Design the outer plate of the left rear swing arm, a fork round the wheel. Datum: pivot axis and outer face; x runs back to the axle, z up.

- Pivot: flanged bush, 18 mm outside, 17 long.
- Axle: x 150, z 10, in a 6004 bearing (42 x 12) whose outer side lies 2.5 mm inside the outer face. It must float 0.5 mm each way.
- Bridge to the other plate, on the inner face 20 mm in: M8 threads at x 2.5, z 22 and 50; 8 mm dowel at z 36.
- Brake caliper, on the inner face: M6 threads at x 103, z -6 and 26.
- A frame lug stands 1.6 mm outside, up to x 18.
- Deck at z 82. Floor at z -18, open from x 62 to 200; a rubber stop at x 40 to 60 reaches z -10.

The bearing carries 0.83 kN, the caliper 0.42 kN. The arm swings 6.5 degrees up, 3.8 down. Wet and gritty. 20 a year.

The bearing needs most of the thickness. From the outer face come a 2 mm lip, 13 mm for the bearing and its float, and a 1.85 mm circlip groove. In 20 mm plate that leaves 3 mm of land in front of the clip.

I mill it from 7075. The bush bore, dowel hole and bearing seat are all cut from the inner face in one clamping, so they stay square and in line with the other plate. Then it is turned over, faced and counterbored. The counterbores sink the two M8 heads, since the frame lug passes only 1.6 mm away. The caliper's screws lie beyond the lug and need none.

Strength is ample: at x 72 the plate is about 51 mm deep, and 0.83 kN at 78 mm gives under 8 MPa. So the outline follows the room. It stays at z -6 over the rubber stop and drops to about z -18 only where the floor is open, which leaves some 6 mm of metal under the bearing seat.

CAD program (FreeCAD, mm):

```python
"""Left brake cheek, the outer plate: x runs back from the pivot, z inward from the outer face.

Heights count from the road, 40 below the pivot; in (a, z), a is x and z is such a height.
They are drawn along y and mirrored at the end, so up is -y and the pivot lies at y = -40.
"""

import FreeCAD as App
import Part
from FreeCAD import Vector

PIVOT_Z = 40
ARM = 150
WHEEL_D = 100
AXLE_Z = WHEEL_D / 2
BUSH_D = 18
ROOT_R, ARM_UNDER = 15, 34
LEVER, LEVER_Z = (-10, 15), (52, 104)
WHEEL_BEARING = (20, 42, 12)  # 6004
LIP, LIP_D = 2.5, 36  # from the outer face to a wheel bearing, and the bore through the shoulder behind it
BEARING_FLOAT = 0.5  # each way, of the bearing in a brake cheek; the one in the motor cheek locates the axle
CALIPER_SCREWS = [(47, -16), (47, 16)]
CHEEK = 20
BRIDGE_A = sum(LEVER) / 2
BRIDGE_SCREW_Z, BRIDGE_DOWEL_Z = (62, 90), 76
CLEAR = {3: 3.4, 4: 4.5, 5: 5.5, 6: 6.6, 8: 9, 10: 11, 12: 13.5}
LEAD_IN = 0.5
FREE = 0.02
UP, DOWN = Vector(0, 0, 1), Vector(0, 0, -1)


def bore(piece, holes):
    """Cuts these holes in the piece that is being built."""
    for at, along, d, depth, sink in holes:
        piece = piece.cut(Part.makeCylinder(d / 2, depth, Vector(*at), along))
        if sink:
            piece = piece.cut(Part.makeCone(sink / 2, d / 2, (sink - d) / 2, Vector(*at), along))
    return piece


def round_off(plate, corners):
    """Fillets the corner that is nearest to each (x, y, radius), in the plate that is being built."""
    for x, y, radius in corners:
        middle = Vector(x, y, CHEEK / 2)
        upright = [e for e in plate.Edges if abs(e.BoundBox.ZLength - CHEEK) < 0.01]
        corner = min(upright, key=lambda e: e.CenterOfMass.distanceToPoint(middle))
        plate = plate.makeFillet(radius, [corner])
    return plate


BORE_CLIP_GROOVE = 44.5
BORE_CLIP_SLOT = 1.85
COUNTERBORE = (14, 8.5)


def clip_seat():
    """From a cheek's outer face to its circlip."""
    return LIP + WHEEL_BEARING[2] + BEARING_FLOAT


def cheek_holes():
    """Seen from inside the fork."""
    holes = [((0, PIVOT_Z, CHEEK), DOWN, BUSH_D, CHEEK, 0),
             ((BRIDGE_A, BRIDGE_DOWEL_Z, CHEEK), DOWN, 8 + FREE, CHEEK, 8 + 2 * LEAD_IN)]
    holes += [((BRIDGE_A, z, CHEEK), DOWN, CLEAR[8], CHEEK, 0) for z in BRIDGE_SCREW_Z]
    holes += [((ARM, AXLE_Z, CHEEK), DOWN, WHEEL_BEARING[1], CHEEK - LIP + BEARING_FLOAT, WHEEL_BEARING[1] + 2 * LEAD_IN)]
    holes += [((ARM - x, AXLE_Z + y, CHEEK), DOWN, CLEAR[6], CHEEK, 0) for x, y in CALIPER_SCREWS]
    holes += [((BRIDGE_A, z, 0), UP, *COUNTERBORE, 0) for z in BRIDGE_SCREW_Z]
    return holes


CHEEK_ROOT = [(-ROOT_R, PIVOT_Z - ROOT_R, 9), (ROOT_R, PIVOT_Z - ROOT_R, 9), (ROOT_R + 10, ARM_UNDER, 9)]
BRAKE_CHEEK = [*CHEEK_ROOT, (72, ARM_UNDER, 16), (96, 24, 16), (178, 22, 16), (178, 76, 16), (60, 86, 16), (ROOT_R, LEVER_Z[1], 9), (-ROOT_R, LEVER_Z[1], 9)]

points = [Vector(x, y, 0) for x, y, radius in BRAKE_CHEEK]
side = Part.Face(Part.makePolygon(points + points[:1]))
cheek = round_off(side.extrude(Vector(0, 0, CHEEK)), BRAKE_CHEEK)
cheek = cheek.cut(Part.makeCylinder(LIP_D / 2, CHEEK, Vector(ARM, AXLE_Z, 0)))
cheek = cheek.cut(Part.makeCylinder(BORE_CLIP_GROOVE / 2, BORE_CLIP_SLOT, Vector(ARM, AXLE_Z, clip_seat())))
cheek = bore(cheek, cheek_holes()).removeSplitter()

result = cheek.mirror(Vector(0, 0, 0), Vector(0, 1, 0))
Part.show(result)
```
